- Draws air from the space between a glass plate and a flexible membrane.
- Glass: 5 thick with a 12 mm hole. A rubber washer 10 x 18 x 1 seals on its upper face, squeezed to 0.8.
- Above: the membrane comes down to 3.0 above the glass, and may then lie on this part. Air must still get in.
- Below the glass: a 2 mm washer and an M10 x 1 nut, 5 high.
- Lower end: an M5 push-in fitting with a 4 mm thread and a 2.5 bore.
- Duty: 0.5 bar below ambient, 12 l/min, room air; wiped with alcohol.
- 200 a year.

This is a round part with one thread outside its shank and one inside, so it is turned from brass bar, which cuts cleanly, and then nickel plated.

- The 18 mm head covers the whole sealing washer. It is 2 mm thick, so its top is 2.8 mm above the glass, under the membrane's lowest 3.0 mm.
- A slot 3 wide and 1 deep is milled across the head. If the membrane lies on it, two mouths of 3 mm² stay open. Their 6 mm² exceeds the fitting's 4.9 mm².
- The M10 x 1 shank is 16 mm long. Seal, glass, washer and nut take 12.8, leaving 3.2 mm below the nut.
- A 4.2 mm bore runs through, with 6 mm of M5 at the bottom for the fitting's 4 mm thread.

CAD program (CadQuery, mm):

```python
"""Suction port. z = 0 is the underside of its head, 0.8 above the glass."""

import cadquery as cq

PORT_HEAD, PORT_H, PORT_D, PORT_L, PORT_BORE, PORT_TAP, PORT_CHAMFER = 18, 2, 10, 16, 4.2, 6, 0.7  # M10 x 1; the top of its head lies 2.8 above the glass
PORT_SLOT_W, PORT_SLOT_H = 3, 1

port = (
    cq.Workplane("XY")
    .circle(PORT_HEAD / 2)
    .extrude(PORT_H)
    .union(cq.Workplane("XY").circle(PORT_D / 2).extrude(-PORT_L))
)
port = port.faces("<Z or >Z").edges().chamfer(PORT_CHAMFER)
port = port.faces(">Z").workplane().hole(PORT_BORE)
port = port.faces("<Z").workplane().hole(5, PORT_TAP)  # M5 for the push-in fitting
port = (
    port.faces(">Z")
    .workplane()
    .rect(2 * PORT_HEAD, PORT_SLOT_W)
    .cutBlind(-PORT_SLOT_H)  # stays open when the membrane lies on the head
)

result = port
```
